A servo rotor turning at 3,000 rpm needs metal at each end of its core that can be drilled away to balance it, and that also stops the magnets from creeping lengthwise. The part sits on a 28.05 mm shaft seat, in the 5 mm between the core's end and a 31 mm shoulder or a 28 mm shaft circlip; the magnets lie between 23.5 mm and 27.2 mm from the axis, and the stator's bore is 56 mm. It must stay tight at 110 °C and must not draw the magnets' flux, and 6,000 are needed a year.

Steel would be the easy choice for a tight fit on a steel shaft, but against the magnets' ends it would short their flux. The ring is therefore 6061-T6 aluminium, turned and parted off the bar.

Aluminium grows faster than the shaft, so the fit must allow for heat. The bore is 27.96 mm, 0.09 mm tight when cold. At 110 °C the difference in growth takes about 0.03 mm, and 0.06 mm of grip remains.

The outside is 52 mm. It covers the magnets' ends from 23.5 to 26 mm radius and clears the stator's bore by 2 mm. The thickness fills the 5 mm space and gives a solid section of about 20 g to drill into.

One face has 0.5 mm chamfers. It goes on first, and its inner chamfer leads the ring onto the seat.

The part in build123d (millimetres):

```python
"""Balance ring."""

import math
from build123d import *

LEAD_IN = 0.5
CORE_BORE = 28
BALANCE_D, BALANCE_T, BALANCE_BORE = 52, 5, CORE_BORE - 0.04  # 0.09 tight, and 0.06 at 110 C


def corners(points):
    """Each corner (x, y, radius) of a closed outline, as the start, middle and end of its arc, or as one point."""
    out = []
    for before, here, after in zip(points[-1:] + points[:-1], points, points[1:] + points[:1]):
        p, radius = Vector(*here[:2]), here[2] if len(here) > 2 else 0
        a, b = (Vector(*before[:2]) - p).normalized(), (Vector(*after[:2]) - p).normalized()
        half = math.radians(a.get_angle(b)) / 2
        out.append([p + a * radius / math.tan(half), p + (a + b).normalized() * radius * (1 / math.sin(half) - 1), p + b * radius / math.tan(half)] if radius else [p])
    return out


def outline(points, plane=Plane.XY):
    """The sketch of a closed outline with rounded corners."""
    arcs, edges = corners(points), []
    for here, after in zip(arcs, arcs[1:] + arcs[:1]):
        if len(here) == 3:
            edges.append(Edge.make_three_point_arc(*here))
        if (after[0] - here[-1]).length > 1e-6:
            edges.append(Edge.make_line(here[-1], after[0]))
    with BuildSketch(plane) as sketch:
        make_face(edges)
    return sketch.sketch


def section(points):
    """Half of a round piece's section, from (r, z) points."""
    return outline(points, Plane.XZ)


def tube(inner, outer, z0, z1):
    return section([(inner / 2, z0), (outer / 2, z0), (outer / 2, z1), (inner / 2, z1)])


with BuildPart() as ring:
    revolve(tube(BALANCE_BORE, BALANCE_D, 0, BALANCE_T), Axis.Z)
    chamfer(ring.edges().filter_by(GeomType.CIRCLE).group_by(Axis.Z)[-1], LEAD_IN)

result = ring.part
```
